- Slows a toy's motor 6:1 to a shaft that drives either a propeller or a wheel.
- Datum: the inner face of the shaft's bush; distances run away from the bush.
- The gear is fixed on the shaft's knurled end, 1.8 mm in diameter, which ends at 4.2 mm. The bush is 4 mm outside, with a 2 mm bore.
- The motor's acetal pinion has 9 teeth of module 0.3, 20° pressure angle and a profile shift of +0.4. Its axis is 9.5 mm away, and its teeth run from 0.4 to 3.8 mm.
- A cover leaves a radius of 9.2 mm, but only 8.7 mm at its two screw bosses, and a depth of 4.65 mm.
- The motor gives at most 1.5 mN m and turns at up to 40,000 rpm. In flight the propeller pulls the gear against the bush with 0.56 N.
- It must be light, since it flies. 200,000 a year.

Six times nine gives 54 teeth. The pinion's shift of +0.4 is matched with -0.4 here, so the centre distance stays at 9.45 mm and 0.05 mm is left for play.

The tooth force is 1.5 mN m / 1.35 mm = 1.1 N. On teeth 2 mm wide that is about 5 MPa, so nylon is ample, and it runs well against acetal. The gear is wider than the load needs, so I take weight out behind the teeth: the web is 0.95 mm thick with four 2.8 mm holes, inside a rim 1 mm thick under the teeth.

The hub is 3.8 mm long, nearly twice the tooth width, to sit square on the shaft. Its 1.74 mm bore presses on the 1.8 mm knurl. One end stops 0.1 mm short of the bush and takes the propeller's pull. The mould's gate is on the other end, so that its mark never rubs.

The part in FreeCAD (millimetres):

```python
"""Main gear. z = 0 is the inner face of the bush, and the gear lies below it: the brief's distances are negative here."""

import math
import FreeCAD as App
import Part
from FreeCAD import Vector

THIN = 0.95  # inner walls and webs
DRAFT = 1
END_PLAY = 0.1
MAIN_GEAR = (0.3, 54, -0.4, 8.3, 7.6)
PRESSURE_ANGLE = 20
BACKLASH = 0.03
SHAFT_KNURL_D = 1.8
SHAFT_FROM = -4.2
BUSH_D = 4
MAIN_GEAR_W = 2
MAIN_GEAR_Z = -3.1
MAIN_HUB_FROM = SHAFT_FROM + 0.3  # leaves room under the cover for its gate's vestige


def slope(angle):
    return math.tan(math.radians(angle))


def polar(r, angle, z=0):
    return Vector(r * math.cos(math.radians(angle)), r * math.sin(math.radians(angle)), z)


def peg(d, height, z, draft=DRAFT):
    """A round boss or hole from z, upward or downward, that narrows as it goes (widens, with a negative draft)."""
    return Part.makeCone(d / 2, d / 2 - abs(height) * slope(draft), abs(height),
                         Vector(0, 0, z), Vector(0, 0, 1 if height > 0 else -1))


def spline(points):
    curve = Part.BSplineCurve()
    curve.interpolate(points)
    return curve.toShape()


def teeth(module, count, shift, tip_r, root_r, thinning=BACKLASH):
    """The face of an involute wheel, with a tooth on +x."""
    alpha = math.radians(PRESSURE_ANGLE)
    base_r = module * count / 2 * math.cos(alpha)
    at_base = (math.pi / 2 + 2 * shift * math.tan(alpha) - thinning / module) / count + math.tan(alpha) - alpha
    radii = [root_r + (tip_r - root_r) * k / 4 for k in range(5)]
    rolls = [math.acos(min(base_r / r, 1)) for r in radii]
    flank = [(r, math.degrees(at_base - math.tan(roll) + roll)) for r, roll in zip(radii, rolls)]
    edges, pitch = [], 360 / count
    for k in range(count):
        rising = [polar(r, k * pitch - half) for r, half in flank]
        falling = [polar(r, k * pitch + half) for r, half in flank[::-1]]
        following = polar(root_r, (k + 1) % count * pitch - flank[0][1])
        edges += [spline(rising), Part.LineSegment(rising[-1], falling[0]).toShape(), spline(falling),
                  Part.LineSegment(falling[-1], following).toShape()]
    return Part.Face(Part.Wire(edges))


gear = teeth(*MAIN_GEAR).translated(Vector(0, 0, MAIN_GEAR_Z)).extrude(Vector(0, 0, MAIN_GEAR_W))
gear = gear.cut(peg(2 * MAIN_GEAR[4] - 2, THIN - MAIN_GEAR_W, MAIN_GEAR_Z + MAIN_GEAR_W, 3))
gear = gear.multiFuse([
    peg(BUSH_D, -END_PLAY - MAIN_GEAR_Z, MAIN_GEAR_Z),
    peg(BUSH_D, MAIN_HUB_FROM - MAIN_GEAR_Z, MAIN_GEAR_Z),
]).removeSplitter()

bottom = MAIN_HUB_FROM - 1
holes = [Part.makeCylinder(1.4, 1 - bottom, polar(4.3, 90 * k, bottom)) for k in range(4)]
holes.append(Part.makeCylinder(SHAFT_KNURL_D / 2 - 0.03, 1 - bottom, Vector(0, 0, bottom)))
gear = gear.cut(holes)

result = gear
Part.show(result)
```
